Lower longitudinal member of a welded floor beam that carries a travelling robot. There are two in each 3 m section, 400 a year. Heights are from the floor, distances from the beam's middle.
- Fits between two end plates, 2,964 mm apart, which are welded over its ends. Each has a 6.6 mm vent hole into it.
- A 4 mm side plate stands on its top at height 150, from 155 to 159 mm out.
- Seven feet at 450 mm pitch are welded to its outer face, 170 mm out, between heights 62 and 145.
- A 10 mm cross plate meets its inner face at each foot.
- Worst foot load: 22 kN down or 17 kN up, 28 mm outside the outer face.
- Stay above height 40, and more than 100 mm out, clear of joint bolts.
- Indoor welding shop; the welded section is stress relieved at 600 C.

The member needs a tall flat face for the feet, a top for the side plate and nothing else along its length. A standard S235 box tube, 50 x 100 x 4, gives all of that with two saw cuts at 2,964 mm and no drilling. The end plates close the tube, so it breathes through their vent holes, which must stay open during welding and stress relief.

The foot load brings 22 kN x 28 mm = 0.62 kN m into the outer face. The 100 mm height lets the foot and its gussets spread this over 83 mm, and a closed section resists the twist between cross plates. The side plate lands 11 to 15 mm in from the outer face, past the tube's 8 mm corner radius, so its fillet weld starts on flat metal. At 50 mm wide the tube ends 120 mm from the middle and leaves the joint bolts free.

The part in CadQuery (millimetres):

```python
"""Bottom chord, along x with z up. The origin is its centre, at height 100 and 145 mm from the beam's middle."""

import cadquery as cq

SECTION_L = 3000
BOTTOM_W = 50
BOTTOM_H = 100
BOTTOM_WALL = 4
BOTTOM_R = 8
FRAME_T = 18
CHORD_L = SECTION_L - 2 * FRAME_T


def chord(width, height, wall, corner):
    outer = cq.Workplane("XY").box(CHORD_L, width, height).edges("|X").fillet(corner)
    inner = (
        cq.Workplane("XY")
        .box(CHORD_L, width - 2 * wall, height - 2 * wall)
        .edges("|X")
        .fillet(corner - wall)
    )
    return outer.cut(inner)


result = chord(BOTTOM_W, BOTTOM_H, BOTTOM_WALL, BOTTOM_R)
```
